Three of these stand between a brake's magnet body and its fixed plate, each clamped by an M4 screw on a 30 mm radius. They do two jobs: they set the air gap, and they guide the armature, which slides along them and is kept from turning.

Between body and plate lie the friction disc, 4 mm thick and 52 mm across, and the armature, 3.8 mm thick. With the brake closed, the gap left at the magnet must be 0.15 mm, within 0.02 mm, although disc and armature both vary by more than that. The armature's guide holes will be reamed to suit you.

A screw clamps with about 2.5 kN. The armature takes half the braking torque, at most 2.5 N m. The disc's edge turns close by and mustn't rub. 15,000 a year.

The gap is the hard part: 0.15 mm within 0.02, on top of two pieces that vary. No fixed length can hold that, so the spacers are ground in sets of three to the measured disc and armature. The nominal length is 4 + 3.8 + 0.15 = 7.95 mm.

Otherwise it is a plain sleeve, drilled and parted from bright free-cutting bar whose drawn surface serves as the guide. The disc's edge is 4 mm from the screw's centre, so a diameter of 6 mm leaves 1 mm free. The bore is 4.1 mm, close on the screw, to keep the three guides in place.

The ring's section is 15 mm², which 2.5 kN loads to about 165 MPa, fair for this steel. Sideways it has little to do: 2.5 N m at 30 mm is 83 N, or 28 N for each spacer.

The part in build123d (millimetres):

```python
"""Brake spacer."""

from build123d import *

FLANGE_T = 7.5
FRAME_L = 140
BRAKE_L = 21
BRAKE_GAP = 0.15  # within 0.02: the spacers are ground in sets, to the measured disc and armature
ARMATURE_T = 3.8
DISC_T = 4
SPACER_D = 6
SPACER_BORE = 4.1
REAR_BRACKET_AT = FLANGE_T + FRAME_L
BRAKE_AT = REAR_BRACKET_AT - BRAKE_L
ARMATURE_AT = BRAKE_AT - BRAKE_GAP - ARMATURE_T
DISC_AT = ARMATURE_AT - DISC_T
SPACER_L = BRAKE_AT - DISC_AT
outside = SPACER_D
bore = SPACER_BORE
length = SPACER_L
edge = 0

with BuildPart() as part:
    with BuildSketch():
        Circle(outside / 2)
        Circle(bore / 2, mode=Mode.SUBTRACT)
    extrude(amount=length)
    if edge:
        chamfer(part.edges().filter_by(GeomType.CIRCLE), edge)

result = part.part
```
